- Fixes a small outlet box to the back of a solar panel.
- Datum: box centre; x along the box, sockets toward -y.
- The box's flat underside is 89.7 x 62.2 mm. It faces a rigid circuit board through a cloth window of 80 x 52 mm, corners R6. The cloth is 0.5 mm thick, and the box's rim covers its cut edge.
- The box must not rest on the cloth, whose thickness varies.
- Two leads pass through an 18 x 12 mm round-ended window in the box floor, long in x and centred at (20, 6). The window is later filled with potting.
- Unplugging pulls with up to 20 N toward -y.
- The panel flexes a little; -20 to +65 °C, damp.
- 20,000 a year. No screw may pass through the board, as cells lie in front of it.

With screws ruled out, adhesive has to hold the box, and it has to give a little as the panel flexes. Double-sided acrylic foam tape does both, and it sticks at once, though full strength takes about three days.

At 1 mm it is twice as thick as the cloth. The box therefore presses on the tape alone and clears the cloth by 0.5 mm.

The piece is 76 x 48 mm with 6 mm corners, which leaves 2 mm to the cloth window all round for placing it by hand. An opening the same size as the floor's window lets the leads through and gives the potting a wall to fill against. About 3,430 mm² of adhesive remains, so a 20 N tug shears it at 20 / 3,430 = 0.006 MPa. It is cut on its liner with a steel-rule die.

The part in CadQuery (millimetres):

```python
"""Box tape. Acrylic foam tape, twice as thick as the cloth round it so that the box is pressed onto the tape alone."""

import cadquery as cq

BOX_R = 6
TAPE_L = 76
TAPE_W = 48
TAPE_T = 1
LEAD_WINDOW_L = 18
LEAD_WINDOW_W = 12
LEAD_LAND_X = 20
LEAD_LAND_Y = 6


def lead_window():
    return (
        cq.Workplane("XY")
        .center(LEAD_LAND_X, LEAD_LAND_Y)
        .slot2D(LEAD_WINDOW_L, LEAD_WINDOW_W)
        .extrude(TAPE_T)
    )


tape = (
    cq.Workplane("XY")
    .rect(TAPE_L, TAPE_W)
    .extrude(TAPE_T)
    .edges("|Z")
    .fillet(BOX_R)
    .cut(lead_window())
)

result = tape
```
